Drive electronics of a 230 V fan need a cover that sheds their heat and keeps out splashes to IP54 from -20 to 60 °C, 4,000 a year. Depths run rearward from the joint with the motor flange, which has a 175 mm spigot, 4 high, ringed by a 2.5 mm O-ring, and M4 threads on a 198 circle at 22.5, 112.5, 214 and 292.5 degrees from the +x one of eight M8 screws; these pass a support plate of 200 mm bore on a 220 circle. The board, 157 mm across and cut off straight at x = -48, has its rear face at 30.6 and M3 holes at (-43, -39), (-43, 44), (-32, -65), (32, -65) and (44, 53), a 15 W module, 44 × 22 at (48, -5), held by M3 screws at (28.35, -4.2) and (67.65, -4.2), has its back at 38, a 14 W group, 40 × 20 at (0, -58), has its back at 32.9, and two M16 glands stand 25 high.

Fins, bosses and a closed shell in one piece at this volume mean die casting, in A380 with walls near 3 mm.

The back lies at 68 mm, far behind the hot parts. Solid pedestals would be thick, slow to cool and porous, so the back sinks into wells. Only 3 mm of metal then parts each hot group from the outside air. The inner faces, at 38.5 and 34.4 mm, leave 0.5 and 1.5 mm for heat pads. A third well takes the glands, which end 4 mm inside the fins.

The fins measure 193 mm across and pass the plate's bore with 3.5 mm all round. Eight pads at 8.5 mm, milled to one plane, bear on the plate, and the M4 heads lie 0.9 mm below them.

In the joint, a recess of 175.2 mm takes the spigot, and a step 1.9 mm deep squeezes the O-ring by 24%. Five bosses hold the board, and a separate one takes an M4 earth screw.

The model, in build123d:

```python
"""Housing. The joint with the motor flange is at z = 66, and +z points rearward."""

from functools import cache
from math import atan2, cos, degrees, hypot, radians, sin, tan
from build123d import *

STOCK = 0.4
JOINT = 66
LUGS, LUG_R, LUG_TIP, LUG_WIDTHS, RIM_R = 8, 110, 119, (15, 38), 104
SCREW_R, SCREW_ANGLES = 99, (22.5, 112.5, 214, 292.5)  # the far one is set off, so that the housing fits one way only
RECESS_R = 87.6
RECESS_DEPTH = 4.3
SEAL_R = 91
SEAL_DEPTH = 1.9
RIM_BACK, BAND, BAND_R, WALL_R, WALL, BACK = 74, 87, 87, 83.5, 3, 134
FIN_R, FIN_END, FIN_CORNER = 96.5, 137, 14
COARSE_FINS = (-73, -62, -53, -38.5, -32, -14, 6.5, 16.5, 119, 130, 141, 152, 209, 220, 231, 242, 253)
FINE_FINS = [27 + 6.2 * k for k in range(14)]
SCREW_SEAT, LUG_FACE = 70.5, 74.5  # the screws' heads lie under the face that the support bears on
GATE = (28, 4.8)  # the rib on the back where the metal enters
GLANDS, GLAND_Z, GLAND_SPOT, GLAND_THREAD = ((-66, -14), (-66, 14)), 108, 24, 6  # M16 x 1.5 to EN 60423; inside the fins, so that the support passes over them
BOARD_Z = 95
BOARD_T = 1.6
BOARD_TOP = BOARD_Z + BOARD_T
BOARD_SCREWS, EARTH = ((-43, -39), (-43, 44), (-32, -65), (32, -65), (44, 53)), (-60, -44)
MODULE = (48, -5)
MODULE_HOLES = ((-19.65, 0.8), (19.65, 0.8))
MODULE_SCREWS = [(MODULE[0] + x, MODULE[1] + y) for x, y in MODULE_HOLES]
PEDESTAL = 104.5
PEDESTAL_FACE = (MODULE[0] - 2, MODULE[1], 58, 32)  # centre, length and width of what is milled
GAP_FACE = 100.4
MODULE_WELL = (0, 22, MODULE[1], 22, PEDESTAL + WALL, PEDESTAL - STOCK)
BOOST_WELL = (-90, 49, 0, 40, GAP_FACE + WALL, GAP_FACE)
GLAND_WELL = (180, 51, 0, 60, GLAND_Z + STOCK, GLAND_Z - WALL)
WELLS, WELL_FINS = (MODULE_WELL, BOOST_WELL, GLAND_WELL), ((-6, MODULE_WELL[1]), (264, BOOST_WELL[1]), (275, BOOST_WELL[1]))


def polar(r, angle):
    return r * cos(radians(angle)), r * sin(radians(angle))


def level(z):
    return Plane.XY.offset(z)


def rounded(*corners):
    """A face from corners (x, y) or (x, y, radius)."""
    with BuildSketch() as face:
        Polygon(*[c[:2] for c in corners], align=None)
        for x, y, radius in (c for c in corners if len(c) == 3):
            fillet(face.vertices().sort_by_distance((x, y, 0))[0], radius)
    return face.sketch


def turned(*corners, arc=360):
    """A body of revolution from corners (r, z) or (r, z, radius)."""
    with BuildPart() as body:
        with BuildSketch(Plane.XZ):
            add(rounded(*corners))
        revolve(axis=Axis.Z, revolution_arc=arc)
    return body.part


def bosses(places, d, top, foot, draft=1.5):
    """Round bosses, d across at the top and wider at the foot."""
    with BuildPart() as part:
        with BuildSketch(level(top)), Locations(*places):
            Circle(d / 2)
        extrude(amount=foot - top, taper=-draft)
    return part.part


def drillings(places, d, z, depth, thread=0, thread_depth=0):
    """Blind holes with their drill points, toward +z or -z as depth is signed; a thread is plain, at its major diameter."""
    way = 1 if depth > 0 else -1
    mouth = [(thread / 2, z), (thread / 2, z + thread_depth * way), (d / 2, z + thread_depth * way)] if thread else [(d / 2, z)]
    hole = turned((0, z), *mouth, (d / 2, z + depth), (0, z + depth + way * d / 2 * tan(radians(20))))
    return [Pos(*place) * hole for place in places]


LUG_PLACES = [polar(LUG_R, k * 360 / LUGS) for k in range(LUGS)]
SCREW_PLACES = [polar(SCREW_R, angle) for angle in SCREW_ANGLES]


def lobed_rim(joint, back):
    tip, foot = (w / 2 for w in LUG_WIDTHS)
    with BuildPart() as rim:
        with BuildSketch(level(joint)) as outline:
            Circle(RIM_R)
            with PolarLocations(0, LUGS):
                Polygon((RIM_R - 5, -foot), (LUG_TIP, -tip), (LUG_TIP, tip), (RIM_R - 5, foot), align=None)
            fillet(outline.vertices(), 6)
        extrude(amount=back - joint, taper=2)
    return rim.part


def fin(angle, *rows):
    """A radial fin through rows of z, inner radius, outer radius and thickness."""
    with BuildPart() as part:
        for z, inner, outer, t in rows:
            with BuildSketch(level(z)), Locations(((inner + outer) / 2, 0)):
                Rectangle(outer - inner, t)
        loft(ruled=True)
    return Rot(Z=angle) * part.part


def well(angle, start, side, width, floor, face, wall=0):
    """A well that opens to the back and the rim; with a wall, what it takes from the inside."""
    z = face if wall else floor
    with BuildPart() as part:
        with BuildSketch(level(z)), Locations((start - wall + 40, side)):
            RectangleRounded(80, width + 2 * wall, 2 + wall)
        extrude(amount=FIN_END - z, taper=-1.5)
    return Rot(Z=angle) * part.part


def recess(stock=0):
    """The steps in the housing's joint face, for the O-ring and the flange's spigot."""
    seal, bore, face, step, floor = (size - stock for size in (SEAL_R, RECESS_R, JOINT, JOINT + SEAL_DEPTH, JOINT + RECESS_DEPTH))
    return turned((0, face), (seal, face), (seal, step), (bore, step), (bore, floor), (0, floor))


def housing_room():
    """The hollow of the housing, round the wells and the bosses."""
    r, face, floor = WALL_R - WALL, JOINT - STOCK, BACK - WALL
    with BuildPart() as room:
        add(turned((0, face), (BAND_R - WALL + 0.4, face), (BAND_R - WALL - 0.2, BAND - 5), (r, BAND - 2), (r - 1, floor, 2), (0, floor)))
        add(recess(STOCK))
        add([well(*sizes, WALL) for sizes in WELLS], mode=Mode.SUBTRACT)
        with BuildSketch(level(GLAND_Z - GLAND_THREAD)), Locations(*[(x - 10, y) for x, y in GLANDS]):
            SlotCenterToCenter(20, GLAND_SPOT - 2)
        extrude(amount=GLAND_THREAD, taper=-3, mode=Mode.SUBTRACT)
        add(bosses([*BOARD_SCREWS, EARTH], 8, BOARD_TOP - STOCK, BACK, 1), mode=Mode.SUBTRACT)
        add(drillings(BOARD_SCREWS, 2.5, BOARD_TOP - STOCK, 7 + STOCK))  # cored, ready to tap
        for x, y in (*BOARD_SCREWS[2:], EARTH):
            add(fin(degrees(atan2(y, x)), (BOARD_TOP + 1, hypot(x, y) + 3, WALL_R, 3), (BACK, hypot(x, y) + 2, WALL_R, 4.5)), mode=Mode.SUBTRACT)
    return room.part


@cache
def housing_casting():
    """The housing as it leaves the die, with stock on joint, pedestal, bosses and lugs."""
    face, well_floor = JOINT - STOCK, MODULE_WELL[4]
    outline = turned((0, RIM_BACK), (FIN_R, RIM_BACK), (FIN_R - 1.5, FIN_END, FIN_CORNER), (0, FIN_END))
    with BuildPart() as fins:
        add([fin(angle, (RIM_BACK, 77, 100, 4.8), (FIN_END, 78, 100, 2.2)) for angle in COARSE_FINS])
        add([fin(angle, (RIM_BACK, 48, 100, 3.5), (FIN_END, 50, 100, 1.5)) for angle in FINE_FINS])
        add([fin(angle, (RIM_BACK, start - 2, 100, 4.4), (FIN_END, start - 1, 100, 2)) for angle, start in WELL_FINS])
        add(outline, mode=Mode.INTERSECT)
    with BuildPart() as casting:
        add(lobed_rim(face, RIM_BACK))
        add(turned((0, RIM_BACK), (BAND_R + 0.3, RIM_BACK), (BAND_R, BAND - 2, 2), (WALL_R, BAND + 1), (WALL_R - 1, BACK, 5), (0, BACK)))
        add([well(*sizes) for sizes in WELLS], mode=Mode.SUBTRACT)
        add(fins.part)
        add(bosses(MODULE_SCREWS, 7.5, well_floor + 9, well_floor))
        with BuildSketch(level(FIN_END)):
            SlotOverall(*GATE, rotation=90)
        extrude(amount=BACK - FIN_END, taper=-2)
        add(bosses(LUG_PLACES, 14, LUG_FACE + STOCK, RIM_BACK, 10))
        add(housing_room(), mode=Mode.SUBTRACT)
        add(bosses(LUG_PLACES, 9, face, LUG_FACE + STOCK), mode=Mode.SUBTRACT)
        add(bosses(SCREW_PLACES, 9, SCREW_SEAT, RIM_BACK, 15), mode=Mode.SUBTRACT)
    return casting.part


with BuildPart() as housing:
    add(housing_casting())
    split(bisect_by=level(JOINT), keep=Keep.TOP)
    add(recess(), mode=Mode.SUBTRACT)
    with BuildSketch(level(BOARD_TOP)), Locations(*BOARD_SCREWS, EARTH):
        Circle(5)
    with BuildSketch(level(PEDESTAL)), Locations(PEDESTAL_FACE[:2]):
        RectangleRounded(*PEDESTAL_FACE[2:], 5)
    with BuildSketch(level(LUG_FACE + 1)), Locations(*LUG_PLACES):
        Circle(8)
    with BuildSketch(level(GLAND_Z + 1)), Locations(*GLANDS):
        Circle(GLAND_SPOT / 2)
    extrude(amount=-1, mode=Mode.SUBTRACT)
    with Locations(*SCREW_PLACES):
        Hole(4.5 / 2)
    add(drillings(BOARD_SCREWS, 2.5, BOARD_TOP, 7, 3, 5.5), mode=Mode.SUBTRACT)
    add(drillings(MODULE_SCREWS, 2.5, PEDESTAL, 9.5, 3, 7.5), mode=Mode.SUBTRACT)
    add(drillings([EARTH], 3.3, BOARD_TOP, 12, 4, 9), mode=Mode.SUBTRACT)
    with Locations(*GLANDS):
        Hole(16 / 2)

result = housing.part
```
